- Carries the supports of a robot hand for 300 mm wafers. Datum: wafer centre, x toward the tips, mm.
- Wrist clamps both faces, x −260 to −200, root up to 80 wide, 4 thick. M4 screws: x −245 and −205, y ±18. Pins 4 g6: same x, y 0.
- Plastic heel support on top (55 × 10⁻⁶/K): 2.9 pegs, 1.2 long, at (−160.8, 0) and (−153.8, ±47); M1.6 screws, 2.8 deep, at (−158.4, ±27.9).
- Tip supports on top, 10 wide: lips bear on end faces at x 132, y ±85; M1.6 screws, 1.8 deep, at x 129.4.
- Last 40 mm: at most 2.6 thick.
- Keep radius 50 round the datum free, open to the front. Width up to 210.
- Wafer puts 0.67 N on the tips, 0.59 N on the heel; tips drop at most 0.5.
- At most 340 g, 100 °C, cleanroom, 200 a year.

Stiffness and mass pull against each other here. Over this outline flat steel or titanium is too heavy, and flat aluminium needs about 3 mm, which is too thick for the tips. So the plate is 6061-T6, 2 mm thick at the rim and tips, with a keel 1.4 mm deep under the middle. At the root that gives about four times the stiffness of the rim alone.

The opening's nearest edge is 52 mm from the datum. The prongs taper to 10 mm, where bending is least.

The rear wrist pin gets a 4 H7 hole and the front one a slot along x. The heel support's middle peg gets a 3 mm hole and the outer two get slots along y, since plastic grows more than aluminium. The small screws hold in tapped holes.

A laser-cut blank is faced equally on both sides to keep it flat. Keel, edges and holes are then machined, and the plate is anodised.

The model, in build123d:

```python
"""Fork plate."""

from math import asin, atan2, cos, hypot, radians, sin, tan
from build123d import *

RIM_T = 2  # all round the edge, and at the tips
KEEL_H = 1.4
KEEL_INSET = 10  # of its flat from the plate's edge
KEEL_ROOT_INSET = 3
KEEL_CORNER_R = 2
KEEL_FLANK_ANGLE = 30
PLATE_T = RIM_T + KEEL_H
EDGE_BREAK = 0.2
ROOT_X = -255
ROOT_W = 72
ROOT_CORNER_R = 3
FLARE_X = -200
FLARE_ANGLE = 32
BODY_W = 190
BLEND_R = 20
TAPER_X = 0  # the prongs' outer edges draw in from here
TAPER_BLEND_R = 500
TIP_X = 132
TIP_SPAN = 180
TIP_W = 10
TIP_CORNER_R = 1
OPENING_X = -10  # centre of the opening's round end
OPENING_R = 50
MOUNT_X = -225
MOUNT_PITCH_X = 40
MOUNT_PITCH_Y = 36
MOUNT_HOLE_D = 4.5
WRIST_PIN_HOLE_D = 4  # with 0.024 of play at most, a refitted fork brings the wafer back within 0.15
SLOT_TRAVEL = 1
FIXING_R = 160.8
ARC_SCREW_ANGLE = 10
PEG_ANGLE = 17  # a peg in a hole sets the arc's middle; two more stand in slots, so that it can grow with heat
PEG_HOLE_D = 3
TIP_SCREW_INSET = 2.6  # from the prong's end
TIP_SCREW_X = TIP_X - TIP_SCREW_INSET
TIP_SCREW_Y = (TIP_SPAN - TIP_W) / 2
SCREW_D = 1.6


def at_heel(radius, angle):
    """A point on the root's side of the wafer, by its angle to the left of the centre line."""
    return (-radius * cos(radians(angle)), radius * sin(radians(angle)))


ARC_SCREWS = [at_heel(FIXING_R, side * ARC_SCREW_ANGLE) for side in (1, -1)]
TIP_SCREWS = [(TIP_SCREW_X, side * TIP_SCREW_Y) for side in (1, -1)]
PEGS = [at_heel(FIXING_R, side * PEG_ANGLE) for side in (0, 1, -1)]
MOUNT_HOLES = [(MOUNT_X + i * MOUNT_PITCH_X / 2, j * MOUNT_PITCH_Y / 2) for i in (-1, 1) for j in (-1, 1)]
WRIST_PINS = [(MOUNT_X + i * MOUNT_PITCH_X / 2, 0) for i in (-1, 1)]


def corners_at(sketch, x):
    return sketch.vertices().filter_by(lambda v: abs(v.X - x) < 1e-3)


def plate_outline():
    shoulder_x = FLARE_X + (BODY_W - ROOT_W) / 2 / tan(radians(FLARE_ANGLE))
    inner_tip = (TIP_X, TIP_SPAN / 2 - TIP_W)
    run, rise = inner_tip[0] - OPENING_X, inner_tip[1]
    prong_angle = atan2(rise, run) - asin(OPENING_R / hypot(run, rise))
    throat = (OPENING_X - OPENING_R * sin(prong_angle), OPENING_R * cos(prong_angle))
    left = [(ROOT_X, ROOT_W / 2), (FLARE_X, ROOT_W / 2), (shoulder_x, BODY_W / 2), (TAPER_X, BODY_W / 2),
            (TIP_X, TIP_SPAN / 2), inner_tip, throat]
    right = [(x, -y) for x, y in reversed(left)]
    with BuildSketch() as outline:
        with BuildLine():
            Polyline(*right, *left)
            ThreePointArc(throat, (OPENING_X - OPENING_R, 0), right[0])
        make_face()
        for x, radius in ((ROOT_X, ROOT_CORNER_R), (FLARE_X, BLEND_R), (shoulder_x, BLEND_R),
                          (TAPER_X, TAPER_BLEND_R), (TIP_X, TIP_CORNER_R)):
            fillet(corners_at(outline, x), radius)
    return outline.sketch


def keel_outline():
    """The keel's flat: it follows the plate's edge, ends round in each prong, and runs on under the wrist clamp."""
    with BuildSketch() as keel:
        add(plate_outline())
        offset(amount=-KEEL_INSET - KEEL_CORNER_R, mode=Mode.REPLACE)
        offset(amount=KEEL_CORNER_R)
        with Locations((ROOT_X + KEEL_ROOT_INSET, 0)):
            RectangleRounded(2 * KEEL_INSET, ROOT_W - 2 * KEEL_INSET, KEEL_CORNER_R, align=(Align.MIN, Align.CENTER))
    return keel.sketch


def plate_slots():
    with BuildSketch() as slots:
        with Locations(WRIST_PINS[1]):
            SlotCenterToCenter(SLOT_TRAVEL, WRIST_PIN_HOLE_D)
        with Locations(*PEGS[1:]):
            SlotCenterToCenter(SLOT_TRAVEL, PEG_HOLE_D, rotation=90)
    return slots.sketch


with BuildPart() as plate:
    with BuildSketch(Plane.XY.offset(KEEL_H)):
        add(plate_outline())
    extrude(amount=RIM_T, dir=(0, 0, 1))
    chamfer(plate.faces().filter_by(Plane.XY).edges(), EDGE_BREAK)
    extrude(keel_outline(), amount=KEEL_H, dir=(0, 0, 1), taper=KEEL_FLANK_ANGLE - 90)
    extrude(plate_slots(), amount=PLATE_T, mode=Mode.SUBTRACT)
    with Locations(*MOUNT_HOLES):
        Hole(MOUNT_HOLE_D / 2)
    with Locations(WRIST_PINS[0]):
        Hole(WRIST_PIN_HOLE_D / 2)
    with Locations(PEGS[0]):
        Hole(PEG_HOLE_D / 2)
    keel_flat, *_, top = plate.faces().filter_by(Plane.XY).sort_by(Axis.Z)
    chamfer([edge for mouth in keel_flat.inner_wires() + top.inner_wires() for edge in mouth.edges()], EDGE_BREAK)
    with Locations(*ARC_SCREWS, *TIP_SCREWS):
        Hole(SCREW_D / 2)

result = plate.part
```
